On top of a 100 mm square mast with 4 mm walls, this part carries a belt pulley. From the mast's axis, with y forward, two pedestal bearings take M10 bolts at x ±62, y -21.5 and -126.5. The pulley turns about y -74, 36.5 mm above the part's top face; it is 98 mm across and 38 mm wide. A counterweight can rise 7 mm past the mast's end. M8 buffers hang at x ±85. M6 roof pillars stand at x ±97, y -56 and 70, and 8 mm cover pins at y -140.5 and 120.5. A 16 mm conduit passes at (-101, -100), a switch lead at (-92, -123). Covers surround it, 242 mm wide inside, y -158.5 to 138.5, corners cut by 49 mm, with M5 screws at x ±57 and y -35 and 15. Belt and weights pull down with 2,300 N. Two cheeks welded beneath line the part up and hold it down: four M8 dog-point screws pin and clamp them to the mast's side walls. The upper limit switch's bracket is welded beneath too. Sixty a year.

The pulley pulls 24 mm behind the mast's rear face, so the plate bends there with 2,300 × 24 = 55 N m. The pulley's cut-out leaves 190 mm of width, and 10 mm of S235 then sees 55,000/3,167 mm³ = 17 MPa. Threads set the thickness more than stress does: 10 mm gives the M10 bearing bolts one diameter, and leaves metal round the M5 cover threads in the edges.

The pulley reaches below the plate, so it has a 52 by 110 mm opening with at least 6 mm clear all round. This runs into a 92 mm square opening that continues the mast's bore for the counterweight.

The outline fills the covers and keeps them in shape; its corners are cut 2 mm deeper so that they don't bind. The plate is laser-cut. Threads and pin holes are finished after the cheeks and the switch bracket are welded on, because welding would move them.

CAD program (CadQuery, mm):

```python
"""Head plate."""

import math
import cadquery as cq

SHEET_T = 1.5
COLUMN_W = 245
COLUMN_REAR = -160
CHAMFER = 50
COLUMN_FRONT = 140
SEAM_Y = (COLUMN_REAR + COLUMN_FRONT) / 2
HOOK_REACH = 18
COVER_SCREW_X = 57
COVER_SCREW_Y = 25  # from the seam
MAST = 100
MAST_WALL = 4
HEAD_T = 10
PILLARS = [(x, y) for x in (-97, 97) for y in (-56, 70)]
CONDUIT_D = 16
CONDUIT_AT = (-101, -100)
LEAD_HOLE = 12
HEAD_LEAD_AT = (-92, -123)
PULLEY_FLANGE = 98
PULLEY_W = 38
PULLEY_Y = -74
PEDESTAL_X = 62
PEDESTAL_PITCH = 105
BUFFER_X = 85
PITCH = {3: 0.5, 4: 0.7, 5: 0.8, 6: 1, 8: 1.25, 10: 1.5, 12: 1.75}
SIDES = (-1, 1)


def blind_threads(plane, origin, d, depth, at):
    """Tapped to depth, and drilled three pitches further."""
    face = cq.Workplane(plane, origin=origin).pushPoints(at)
    tapped = face.circle(d / 2).extrude(depth)
    drill = round(d - PITCH[d] + 0.01, 1)
    drilled = (
        cq.Workplane(plane, origin=origin)
        .pushPoints(at)
        .circle(drill / 2)
        .extrude(depth + math.copysign(3 * PITCH[d], depth))
    )
    return tapped.union(drilled)


def oblong(w, h, r, t, u=0, v=0):
    return cq.Workplane("XY").center(u, v).rect(w, h).extrude(t).edges("|Z").fillet(r)


def both_sides(half):
    return half + [(-x, y) for x, y in reversed(half)]


def octagon(inset, corner_relief=0):
    """The column's outline, set in."""
    x, rear, front = COLUMN_W / 2 - inset, COLUMN_REAR + inset, COLUMN_FRONT - inset
    c = CHAMFER - inset * (2 - math.sqrt(2)) + corner_relief
    return both_sides([(x - c, rear), (x, rear + c), (x, front - c), (x - c, front)])


BUFFERS = [(s * BUFFER_X, 0) for s in SIDES]
SHELL_PINS = [(0, COLUMN_REAR + SHEET_T + HOOK_REACH), (0, COLUMN_FRONT - SHEET_T - HOOK_REACH)]
PEDESTAL_BOLTS = [(s * PEDESTAL_X, PULLEY_Y + e * PEDESTAL_PITCH / 2) for s in SIDES for e in SIDES]
COVER_THREAD = 10


def mast_mouth(t):
    """The mast's bore runs on through the plate, for the counterweight's overrun."""
    return oblong(MAST - 2 * MAST_WALL, MAST - 2 * MAST_WALL, MAST_WALL, t)


def end_plate(t):
    """The plate fills the column, bears the buffers and holds the covers by screws in its edges."""
    x = COLUMN_W / 2 - SHEET_T
    plate = (
        cq.Workplane("XY")
        .polyline(octagon(SHEET_T, 2))
        .close()
        .extrude(t)
        .cut(mast_mouth(t))
        .pushPoints(BUFFERS)
        .circle(8 / 2)
        .cutBlind(t)
    )
    side_screws = [(SEAM_Y + e * COVER_SCREW_Y, t / 2) for e in SIDES]
    end_screws = [(e * COVER_SCREW_X, t / 2) for e in SIDES]
    for s, y in zip(SIDES, (COLUMN_REAR + SHEET_T, COLUMN_FRONT - SHEET_T)):
        plate = plate.cut(blind_threads("YZ", (s * x, 0, 0), 5, -s * COVER_THREAD, side_screws))
        plate = plate.cut(blind_threads("XZ", (0, y, 0), 5, s * COVER_THREAD, end_screws))
    return plate


result = (
    end_plate(HEAD_T)
    .cut(oblong(PULLEY_W + 14, PULLEY_FLANGE + 12, 6, HEAD_T, 0, PULLEY_Y))
    .pushPoints(PEDESTAL_BOLTS)
    .circle(10 / 2)
    .cutBlind(HEAD_T)
    .pushPoints(PILLARS)
    .circle(6 / 2)
    .cutBlind(HEAD_T)
    .pushPoints(SHELL_PINS)
    .circle(8 / 2)
    .cutBlind(HEAD_T)
    .pushPoints([CONDUIT_AT])
    .circle((CONDUIT_D + 0.5) / 2)
    .cutBlind(HEAD_T)
    .pushPoints([HEAD_LEAD_AT])
    .circle(LEAD_HOLE / 2)
    .cutBlind(HEAD_T)
)
```
